In a pallet shuttle's lift, gears overhang from a wall, each on its own short journal. Some of them carry a crank roller in their face. The journal holds the gear true; torque goes from the teeth straight to the roller.

Depths in mm, inward from the gear's outer face:

- Gear: 0 to 19, with a 38 mm bore and a recess 47 mm wide and 4 deep in its outer face. It must not creep off, and nothing may stand out of the face.
- Rubber shaft seal for 38 mm: 23 to 30.
- Two bearings, 30 mm bore, inner rings 40 mm outside: 30 to 46 and 52 to 68, with a spacer between.
- KM5 locknut, M25 × 1.5, set in thread locker, with no tab washer: 68 to 75.
- Loads: up to 5 kN on the roller, 7.5 mm outside the face, and 2.6 kN on the teeth at each mesh.
- Half a turn to and fro, all day. 1,200 a year.

Bending is greatest in the 30 mm seat, at the middle of the outer bearing, 38 mm deep. If both forces act the same way, it sees 5 kN × 45.5 mm + 2.6 kN × 28.5 mm = 302 N m. Divided by 2,650 mm³ that is 114 MPa, which 42CrMo4 stands in repeated use.

The journal is turned, with the gear's seat, the bearing seat and the thread in one chucking so that they run true. Both seats and the seal's track between them are then ground.

A head of 46 × 4 mm lies flush in the gear's recess and stops the gear from creeping outward. The next 15 mm are 38.08 mm in diameter and press into the gear with 0.08 mm. The stretch from 19 to 30 mm deep is 37.9 mm: it carries the seal's lip and ends in the shoulder for the first bearing. Because of the head, the journal can only go in from the gear's outer face. At 38.08 mm the lip's track would be forced through the tight bore and scored lengthwise, and grease would get out along the scores. At 37.9 mm it passes the 38 mm bore with 0.1 mm to spare and still suits the seal and the bearing.

The bearing seat is 30.01 mm and 37.5 mm long, 0.5 mm less than the stack, so the locknut clamps the rings and not the shaft. A relief groove leads to the M25 thread.

The model, in FreeCAD:

```python
"""Crank journal."""

import FreeCAD as App
import Part
from FreeCAD import Vector

LANE_FACE, AISLE_FACE = 500, 569                # the wheels' outer faces, from the middle
SIDE_OUT = 450
PLATE_T = 15                                    # bulkheads, carriers and lift beams
SEAT_DEPTH = LANE_FACE - SIDE_OUT               # from a wheel's face to the plate that carries its housing
CARRIER_OUT = AISLE_FACE - SEAT_DEPTH
CARRIER_IN = CARRIER_OUT - PLATE_T
GUIDE_H = 40                                    # size 25 profile rail with its carriage, ISO 12090
BULK_OUT = CARRIER_IN - GUIDE_H
BULK_IN = BULK_OUT - PLATE_T
AXLE_BEARING = (30, 62, 16, 40)                 # 6206 to ISO 15: bore, outside, width, inner ring
SPACER_L = 6
ABUTMENT_D = 38
HOUSING_NOSE = 6
HOUSING_L = AXLE_BEARING[2] + SPACER_L + AXLE_BEARING[2]
NUT_THREAD = 25
K6 = 0.01
SHRINK = 0.08
CRANK_W = 19
CRANK_GAP = 2
CRANK_FACE = BULK_OUT + CRANK_GAP + CRANK_W
JOURNAL_HEAD = (46, 4)


def contour(top, steps, edge):
    """(radius, z) down a stepped outside, with a lead-in on every proud corner."""
    points, z = [], top
    for k, (d, length) in enumerate(steps):
        before, after = (min(edge, (d - steps[j][0]) / 4) if 0 <= j < len(steps) else edge for j in (k - 1, k + 1))
        r, before, after = d / 2, min(before, length / 3), min(after, length / 3)
        points += [(r - before, z), (r, z - before)] if before > 0 else [(r, z)]
        z -= length
        points += [(r, z + after), (r - after, z)] if after > 0 else [(r, z)]
    return points


def half_section(top, steps, chamfer=0.5):
    """The face that a turned piece is revolved from."""
    outside = contour(top, steps, chamfer)
    points = [(0, top), *outside, (0, outside[-1][1]), (0, top)]
    return Part.Face(Part.makePolygon([Vector(r, 0, z) for r, z in points]))


BORE = AXLE_BEARING[0]
THREADED_END = [(NUT_THREAD - 2.3, 2.5), (NUT_THREAD, 6.5)]  # relief to DIN 76, then the locknut's thread
DRAW = 0.5                                                   # a seat is this much short, so that the nut draws the stack tight
SEAL_TRACK_D = ABUTMENT_D - 0.1                              # passes the gear's bore without being scored
# (diameter, length) steps from the top down
CRANK_JOURNAL = [JOURNAL_HEAD, (ABUTMENT_D + SHRINK, CRANK_W - JOURNAL_HEAD[1]), (SEAL_TRACK_D, CRANK_FACE - CRANK_W - BULK_IN - HOUSING_NOSE),
                 (BORE + K6, HOUSING_L - DRAW), *THREADED_END]

result = half_section(0, CRANK_JOURNAL).revolve(Vector(0, 0, 0), Vector(0, 0, 1), 360)
Part.show(result)
```
